- Joins a robot wheel to its gearmotor. Distances run outward from the gearbox's mounting face, in mm.
- Motor side: a 12 boss ends at 4. From it comes a 6 shaft, which ends at 16.3 with a 0.5 chamfer. Its last 9 have a flat, 2.5 from the axis.
- Wheel side: a hexagon socket, 12.15 across flats, whose floor lies at 41. An M4 × 10 screw passes 2 of plastic there.
- The wheel must come off with that one screw while this part stays on the shaft.
- The wheel surrounds this part from 7 outward, but stays 14 or more from the axis until the socket begins at 26.
- Peak torque 0.57 N m, both ways; 32 N across the axis at up to 40.
- 4,000 a year.

A 12 mm hexagon bar already has the shape that drives the wheel, so only its ends and bores need work. I saw and turn it from aluminium 6061-T6, then anodise it.

It runs from 5 to 41 mm, 36 in all. The 6 mm bore is 11.3 deep with a flat floor. The shaft's end bottoms there, which keeps the coupler 1 mm off the gearbox's boss without a gauge. The last 0.3 stays at 5.8 mm, since a reamer can't cut to the floor; the shaft's chamfer fits into it.

Two M3 set screws sit 6 mm from the inner end, 120° apart. One bears on the shaft's flat and stops slip both ways. Their outer ends stay within 7 mm of the axis, clear of the wheel.

The outer end has an M4 thread 11 deep; the wheel's screw uses 8.

The part in build123d (millimetres):

```python
"""Coupler. Z runs outward from its inner end, which lies 5 mm from the gearbox's mounting face. COUPLER_X and WALL_X are distances from the robot's middle."""

from build123d import *

COUPLER_AF, COUPLER_L, COUPLER_X = 12, 36, 74.5  # 12 mm hexagon wheel drive
COUPLER_TAP_L = 11
REAMER_SHORT = 0.3
SET_SCREW_D = 3
SET_SCREW_AT = 6
SET_SCREW_ANGLES = (0, 120)
SHAFT_D = 6
SHAFT_END = 16.3
SHEET = 1.5
BODY_W = 142
WALL_X = BODY_W / 2
COUPLER_BORE_L = WALL_X - SHEET + SHAFT_END - COUPLER_X  # the shaft's end bottoms in the bore and keeps the coupler 1 off the gearbox's boss
UP = (Align.CENTER, Align.CENTER, Align.MIN)
CUT = Mode.SUBTRACT


def lathe_section(points):
    """A section (r, z) to revolve about Z."""
    with BuildSketch(Plane.XZ) as section:
        Polygon(*points, align=None)
    return section.sketch


def set_screw_frame(angle):
    """On the coupler's axis, Z out through a set screw."""
    return Pos(0, 0, SET_SCREW_AT) * Rot(0, 0, angle) * Rot(0, 90, 0)


pilot, reamed = SHAFT_D - 0.2, COUPLER_BORE_L - REAMER_SHORT
with BuildPart() as coupler:
    with BuildSketch():
        RegularPolygon(COUPLER_AF / 2, 6, major_radius=False)
    extrude(amount=COUPLER_L)
    r = COUPLER_AF / 2 - 0.2
    revolve(lathe_section([(SHAFT_D / 2 + 0.3, 0), (r, 0), (r + 2, 2), (r + 2, COUPLER_L - 2), (r, COUPLER_L), (2, COUPLER_L), (2, COUPLER_L - COUPLER_TAP_L), (1.65, COUPLER_L - COUPLER_TAP_L),
                           (1.65, COUPLER_BORE_L), (pilot / 2, COUPLER_BORE_L), (pilot / 2, reamed), (SHAFT_D / 2, reamed), (SHAFT_D / 2, 0.3)]), Axis.Z, mode=Mode.INTERSECT)
    with Locations(*[set_screw_frame(angle - 90) for angle in SET_SCREW_ANGLES]):
        Cylinder(SET_SCREW_D / 2, COUPLER_AF, align=UP, mode=CUT)

result = coupler.part
```
